We need the piece that ties a robot arm's foot to a vehicle's welded steel frame. Take the arm's upright waist axis as x = y = 0, and the top of the frame rails as z = 0.

- **Rails:** two, 40 mm wide, centred on y = ±213, running from x = −87 toward +x.
- **Arm foot:** 236 across, with a 130 pilot 5 long. The waist reducer, 115 across, reaches down through the pilot to 2.5 below the top of the rails, and its shaft goes on down to the motor's belt, so the way must be open. Eight M10 screws enter from below on a 190 circle, the first at 22.5°. Its seat may lie up to 20 above the rails, and must be true to the finished frame.
- **Waist motor:** hangs below on four M4 posts, 36 × 76 apart (x × y), centred on x = 133.6.
- **Stop button** at (−32, −202) and **aerial** at (8, −188) reach down from the shell. Keep a radius of 16 mm round the first point and 9 mm round the second free.

The foot brings 500 N of weight, a tilting moment of up to 738 N m and a twist of 265 N m. Indoors; 60 a year.

The tilting moment decides the thickness. Taken as a beam between the rails, the plate sees 738 / 2 = 369 N m beside the axis. There the 130 bore leaves 158 mm of width, so 15 mm of steel is stressed to 369,000 / (158 × 15² / 6) = 62 MPa. S235 yields at 235 MPa, and it welds to the rails.

The outline is laser-cut from 16 mm plate. It reaches y = ±223, which leaves 10 mm of each rail bare for the weld. A tongue toward +x carries the motor's two outer posts, and a notch in one side clears the button and the aerial.

Welding pulls a frame out of true. So the 238 mm seat is faced 1 mm deep, and the pilot bore cut, only after welding; the holes are drilled in a jig. Four 9 mm holes, at ±80 and ±130, hold the frame on the mill for that.

The model, in CadQuery:

```python
"""Arm plate, in the vehicle's frame: the waist axis stands at x = -308, y = 0, and the top of the rails lies at z = 850."""

import math
import cadquery as cq

STOP_AT, AERIAL_AT = (-340, -202), (-300, -188)
TUBE = 40
POST_Y = 213
RAIL_Z = 810
ARM_PLATE_T, SPOT_FACE = 15, 1  # under the pedestal, where the 16 plate is spot-faced
WAIST_X = -308
PEDESTAL_R = 118
PEDESTAL_Z = RAIL_Z + TUBE + ARM_PLATE_T
FOOT_PCD = 190
PILOT_D = 130
WAIST_BELT = dict(pitch=5, teeth=90, large=48, small=24)
WAIST_PLATE_SCREWS = (36, 76)
CLEAR = {2.5: 2.9, 3: 3.4, 4: 4.5, 5: 5.5, 6: 6.6, 8: 9, 10: 11}


def belt_centres(pitch, teeth, large, small):
    r1, r2, centres = large * pitch / math.tau, small * pitch / math.tau, 100
    for _ in range(30):
        a = math.asin((r1 - r2) / centres)
        centres = (teeth * pitch - r1 * (math.pi + 2 * a) - r2 * (math.pi - 2 * a)) / (2 * math.cos(a))
    return centres


def rounded(x, y, r, z, height):
    return (
        cq.Workplane("XY", origin=(sum(x) / 2, sum(y) / 2, z))
        .rect(x[1] - x[0], y[1] - y[0])
        .extrude(height)
        .edges("|Z")
        .fillet(r)
    )


ARM_PLATE_CLAMPS = (160, 260)  # they hold the frame on the mill

seat = cq.Workplane("XY", origin=(WAIST_X, 0, PEDESTAL_Z))
top = cq.Workplane("XY", origin=(WAIST_X, 0, PEDESTAL_Z + SPOT_FACE))
side = POST_Y + 10
half = [(-432, -160), (-380, -side), (-172, -side), (-172, -80), (-144, -52)]

plate = (
    cq.Workplane("XY", origin=(0, 0, RAIL_Z + TUBE))
    .polyline(half + [(x, -y) for x, y in half[::-1]])
    .close()
    .extrude(ARM_PLATE_T + SPOT_FACE)
    .edges("|Z")
    .fillet(10)
    .cut(
        rounded(
            (STOP_AT[0] - 24, AERIAL_AT[0] + 16),
            (-side - 20, AERIAL_AT[1] + 16),
            12,
            RAIL_Z + TUBE,
            ARM_PLATE_T + SPOT_FACE,
        )
    )
)

# faced, bored and drilled after welding
plate = (
    plate.copyWorkplane(top)
    .circle(PEDESTAL_R + 1)
    .cutBlind(-SPOT_FACE)
    .copyWorkplane(seat)
    .pushPoints([(0, 0)])
    .cskHole(PILOT_D, PILOT_D + 1, 90)  # a bore with a lead-in chamfer
    .copyWorkplane(seat)
    .polarArray(FOOT_PCD / 2, 22.5, 360, 8)
    .hole(CLEAR[10])
    .copyWorkplane(top)
    .center(belt_centres(**WAIST_BELT), 0)
    .rarray(*WAIST_PLATE_SCREWS, 2, 2)
    .hole(4)
    .copyWorkplane(top)
    .rarray(*ARM_PLATE_CLAMPS, 2, 2)
    .hole(CLEAR[8])
)

result = plate
```
